Design the top cover of a greenhouse spray cart, 300 a year, to keep spray off the machinery and lift off for service. From the axis of a hose drum 470 mm across and 192 mm wide, the lower shell's opening runs from 377 mm behind to 431 mm ahead and 195 mm to each side, its edge about 80 mm above the axis at the rear and 50 mm below it further forward; four M5 points on the frame face outward at 178 mm from the middle, 5 mm up, 115 mm behind and 185 mm ahead. A keypad centred 288 mm behind and 204 mm up, tilted 35 degrees to the operator, needs a 220 x 96 mm window over a 4.5 mm foam seal, and a 17 mm hexagon fitting crosses the rear skirt in the middle, 10 mm up, and stays when the cover comes off upward.

For one large, closed shape at 300 a year I choose rotomoulding in HDPE with 4 mm walls; an injection mould this size wouldn't pay. It is moulded as a closed body, and a router then opens the bottom, the window and a notch.

At 382 x 800 mm the hood leaves 4 mm all round in the opening, since HDPE grows with heat. For the same reason its four screw holes are 11 mm, round 8 mm spacers, and sit in sunk dimples. The crown stands 264 mm above the drum's axis and clears the flanges by about 16 mm. The walls lean inward as they rise, which helps it out of the mould.

One need is missed. Along the sides and front the skirt ends 50 mm below the drum's axis, level with the lower shell's edge, so spray can drift in under it. The lower shell must be made 20 mm higher there, so that the skirt hangs inside its opening as it does at the rear.

The window lies in a flared well whose lip presses on the foam. The notch is 44 mm wide and open below, so the skirt drops over the fitting with about 12 mm to spare on each side.

CAD program (build123d, mm):

```python
"""Hood. y runs ahead and z up, from the ground under the cart's rear axle; the drum's axis lies at y = 265, z = 500."""

import functools
import math
from build123d import *

SIDES = (-1, 1)  # left, right
OUTRIGGERS = (150, 450)
HOOD_SCREW_Z = 505


def meeting(a, from_a, b, from_b):
    """The point at these distances from a and b, to the right of the line from a to b."""
    line = Vector(b) - Vector(a)
    angle = math.degrees(math.acos((from_a**2 + line.length**2 - from_b**2) / (2 * from_a * line.length)))
    return tuple(Vector(a) + line.normalized().rotate(Axis.Z, -angle) * from_a)[:2]


WALL = 4
GAUGE_Z = 510
HOOD_NOTCH = 44
HOOD_HALF, HOOD_REAR, HOOD_TOP = 191, -108, 764
HOOD_FRONT, HOOD_LOW, HOOD_DIMPLE = 692, 450, 184
HOOD_BOW, HOOD_CORNER, HOOD_SHOULDER, HOOD_FOOT = (12, 6), 92, 62, 7
HOOD_TUMBLE = ((450, 0), (560, 2), (670, 9), (780, 23))  # at each height, how far the walls lean in
HOOD_APEX, HOOD_ARCH = 170, (900, 1500)  # the crown's highest place, and its radii across and along
BROW, BROW_ARCH, BROW_EDGE, LIP_FLARE, LIP_EDGE = 15, 1000, 20, 15, 6
PANEL_SLOPE = 35
PANEL = Plane(Location((0, -28, 711), (PANEL_SLOPE, 0, 0)))
WINDOW = (224, 100, 20)
LOW = (Align.CENTER, Align.CENTER, Align.MIN)
X = Vector(1, 0, 0)
Z = Vector(0, 0, 1)


def on(point, way, x_dir=None):
    """The place at a point whose z points that way."""
    return Plane(point, x_dir or (X if abs(Vector(way).normalized().X) < 0.9 else Z), way).location


def across(x, axis, side=1):
    """A place on a transverse axis (y, z), with its x up."""
    return on((x, *axis), X * side)


def polygon(points, radius=0.0):
    face = Face(Wire.make_polygon([Vector(p) for p in points]))
    face = face if face.normal_at().Z > 0 else -face
    return face.fillet_2d(radius, face.vertices()) if radius else face


def bowed(half_width, rear, front, bow, corner, inset=0.0):
    """A plan whose ends and sides bow outward, with round corners, drawn in by inset."""
    x, y, mid = half_width - bow[1], (front - rear) / 2 - bow[0], (rear + front) / 2
    end, side = (x**2 + bow[0] ** 2) / (2 * bow[0]), (y**2 + bow[1] ** 2) / (2 * bow[1])
    tip = meeting((0, y + bow[0] - end), end - inset, (half_width - side, 0), side - inset)
    tips = [(sx * tip[0], mid + sy * tip[1]) for sx, sy in ((-1, -1), (1, -1), (1, 1), (-1, 1))]
    crests = [(0, rear + inset), (half_width - inset, mid), (0, front - inset), (inset - half_width, mid)]
    face = Face(Wire([Edge.make_three_point_arc(*arc) for arc in zip(tips, crests, tips[1:] + tips[:1])]))
    return face.fillet_2d(corner - inset, face.vertices())


def slot_between(a, b, width):
    return Face(Wire([Edge.make_line(a, b)]).offset_2d(width / 2))


def hood_plan(inset=0.0):
    return bowed(HOOD_HALF, HOOD_REAR, HOOD_FRONT, HOOD_BOW, HOOD_CORNER, inset)


COVER_HOLE = 11
HOOD_HOLES = [across(s * HOOD_DIMPLE, (y, HOOD_SCREW_Z), s) for s in SIDES for y in OUTRIGGERS]
HOOD_TRIM = HOOD_FOOT + 1


@functools.cache
def hood_body(inset=0.0):
    """The cream hood as it leaves the mould; with inset, the room inside it."""
    spine = Axis((0, HOOD_APEX, HOOD_TOP - HOOD_ARCH[1]), X)
    with BuildPart() as hood:
        loft([Pos(0, 0, z) * hood_plan(lean + inset) for z, lean in HOOD_TUMBLE])
        if inset:
            split(bisect_by=Plane.XY.offset(HOOD_LOW + inset))
        with BuildSketch(Plane.XZ.offset(-HOOD_APEX)):  # the crown
            with Locations((0, HOOD_TOP - HOOD_ARCH[0])):
                Circle(HOOD_ARCH[0] - inset)
            with Locations((0, HOOD_TOP - 200)):
                Rectangle(500, 500, mode=Mode.INTERSECT)
        add(revolve(axis=spine, revolution_arc=64, mode=Mode.PRIVATE).rotate(spine, -32), mode=Mode.INTERSECT)
        fillet(hood.faces().sort_by(Axis.Z)[-1].edges(), HOOD_SHOULDER - inset)
        with Locations(PANEL.offset(BROW - BROW_ARCH)):  # the domed slope round the keypad
            dome = Sphere(BROW_ARCH - inset, rotation=(0, 90, 0), mode=Mode.PRIVATE)
        with Locations(PANEL):
            corner = Box(500, 400, 200, mode=Mode.PRIVATE)
        add(corner - dome, mode=Mode.SUBTRACT)
        fillet(hood.faces().filter_by(GeomType.SPHERE)[0].edges(), BROW_EDGE - inset)
        for height in (-inset, BROW + 5):  # the keypad's well
            grow = inset / math.cos(math.radians(LIP_FLARE)) + height * math.tan(math.radians(LIP_FLARE))
            with BuildSketch(PANEL.offset(height)):
                RectangleRounded(WINDOW[0] + 2 * grow, WINDOW[1] + 2 * grow, WINDOW[2] + grow)
        loft(ruled=True, mode=Mode.SUBTRACT)
        fillet(hood.edges(Select.NEW), LIP_EDGE - inset)
        fillet(hood.faces().filter_by(PANEL)[0].edges(), 1 + inset)
        fillet(hood.faces().sort_by(Axis.Z)[0].edges(), HOOD_FOOT - inset)
        dimple = Cone(12 + 0.25 * inset, 36 + 0.25 * inset, 12, align=LOW, mode=Mode.PRIVATE)  # for the screws
        with Locations(*[place * Pos(0, 0, -inset) for place in HOOD_HOLES]):
            add(dimple.fillet(10 + inset, dimple.faces().sort_by(Axis.Z)[0].edges()), mode=Mode.SUBTRACT)
    return hood.part


def window_outline():
    return PANEL * polygon([(sx * (WINDOW[0] / 2 - 2), sy * (WINDOW[1] / 2 - 2)) for sx, sy in ((-1, -1), (1, -1), (1, 1), (-1, 1))], WINDOW[2] - 2)


def notch_outline():
    """Open toward the hood's foot, and hidden below the lower shell's rear edge."""
    return Plane.XZ.offset(-HOOD_REAR) * slot_between((0, HOOD_LOW), (0, GAUGE_Z), HOOD_NOTCH)


with BuildPart() as hood:
    add(hood_body())
    add(hood_body(WALL), mode=Mode.SUBTRACT)
    extrude(Pos(0, 0, HOOD_LOW - 1) * hood_plan(HOOD_TRIM), WALL + 2, dir=Z, mode=Mode.SUBTRACT)
    extrude(window_outline(), 2 * WALL, both=True, mode=Mode.SUBTRACT)
    extrude(notch_outline(), HOOD_TRIM + 2, both=True, mode=Mode.SUBTRACT)
    with Locations(*HOOD_HOLES):
        Cylinder(COVER_HOLE / 2, 3 * WALL, mode=Mode.SUBTRACT)

result = hood.part
```
